A damper rod must be held in a car's top plate without rattle, yet lean 3° every way, and one of these sits on each face of the plate to allow it. The plate is 10 mm thick with a 24 mm hole that both share, and an 18 mm spacer tube runs through the middle. Once clamped, a dished washer stands 6.5 mm from the plate's face at its flat middle, which meets a 20° slope towards the plate at 23 mm diameter in a 6 mm radius and runs out to a rim 44 mm across; the rod's pull peaks at 8.4 kN for short moments, road water gets in, and 40,000 are wanted a year.

Natural rubber stands repeated flexing well, and a compression mould parted at the rim makes the shape in one go.

The outer face copies the washer's flat and 20° slope, so the rubber is squeezed by the same amount everywhere. It is moulded 7.7 mm high for a 6.5 mm gap, which is 1.2 mm of squeeze. A 3° lean lifts the 39 mm rim by 1.0 mm, so leaning alone opens no gap that could rattle. The rim stops 2.5 mm inside the washer's edge, to leave room to bulge.

A collar 24 mm across and 4 mm long fills the plate's hole and keeps the spacer off the metal. Two collars leave 2 mm between them. The 17.5 mm bore grips the 18 mm spacer.

The weak point is area: 8.4 kN on 742 mm² is 11 MPa, a lot for rubber. Its life has to be tested.

CAD program (CadQuery, mm):

```python
"""Cushion."""

from math import radians, tan
import cadquery as cq

DISH_ANGLE = 20
DISH_FLAT = 23
DISH_ROUND = 6
PLATE_BORE = 24
CUSHION_D, CUSHION_H = 39, 6.5
CUSHION_BORE = 17.5
CUSHION_PILOT = 4
SQUEEZE = 1.2
SLOPE = tan(radians(DISH_ANGLE)) / 2  # of a dish, per mm of diameter

top = CUSHION_H + SQUEEZE

result = (
    cq.Workplane("XZ")
    .polyline([
        (CUSHION_BORE / 2, -CUSHION_PILOT),
        (PLATE_BORE / 2, -CUSHION_PILOT),
        (PLATE_BORE / 2, 0),
        (CUSHION_D / 2, 0),
        (CUSHION_D / 2, top - (CUSHION_D - DISH_FLAT) * SLOPE),
        (DISH_FLAT / 2, top),
        (CUSHION_BORE / 2, top),
    ])
    .close()
    .revolve(360, (0, 0), (0, 1))
    # the round between the flat and the dish
    .faces(">Z").edges(cq.selectors.RadiusNthSelector(-1)).fillet(DISH_ROUND)
    # the two outer rims
    .edges("%CIRCLE").edges(cq.selectors.RadiusNthSelector(-1)).fillet(1.5)
)
```
